This piece caps the plunger rod of a foot pump and takes the push of the pedal linkage. Take the rod's upper end, at rest, as datum. The rod is 11.92 mm in diameter.

A hardened round bar, 10 mm thick and straight for 25 mm, lies across the rod with its underside 3 mm above the datum. It pushes the rod down 29 mm and slides about 4 mm sideways on the way. Round the rod, in a pocket of 25.5 mm diameter whose mouth is 29 mm below the datum, sits a stack of disc springs of 25 mm diameter. Its top is 30.5 mm below the datum and presents the outer edge of a disc. Your part must meet it after 25.5 mm of travel. The springs push back with 510 N; the bar can press with 2,500 N. We need 2,000 a year.

The bar touches along a line, and that decides the material. 2,500 N on a 10 mm bar over 24 mm of contact gives a peak pressure of about 880 MPa, which would dent untreated steel, and the bar also slides. So I turn the cap from C45 and oil-quench it to 50 HRC.

Its top lies 3 mm above the rod's end, where the bar is, and its underside 5 mm below, so that it lands on the springs after 25.5 mm. That makes it 8 mm high. A blind bore, 12.1 mm wide and 5 mm deep, drops over the rod with 0.18 mm of play for adhesive. The push goes straight through the 3 mm roof into the rod, so the bond only keeps the cap in place.

At 25 mm diameter it covers the outer edge of the top disc and still enters the pocket with 0.25 mm to spare all round.

CAD program (CadQuery, mm):

```python
"""Striker. The origin is the middle of its top face, 3 mm above the rod's end at rest; Z points up.

ROD_L and STRIKER_TOP are the heights of the rod's end and the cap's top over a level 55 mm below the rod's end.
"""

import cadquery as cq

EDGE = 0.5
ROD_L = 55
DISC_D = 25
STRIKER_H, STRIKER_TOP, STRIKER_BORE = 8, 58, 12.1  # the hardened cap that the bar bears on

bore = (
    cq.Workplane("XY", origin=(0, 0, ROD_L - STRIKER_TOP))
    .circle(STRIKER_BORE / 2)
    .extrude(-STRIKER_H)
)

result = (
    cq.Workplane("XY")
    .circle(DISC_D / 2)
    .extrude(-STRIKER_H)
    .faces(">Z")
    .edges()
    .chamfer(EDGE)
    .cut(bore)
)
```
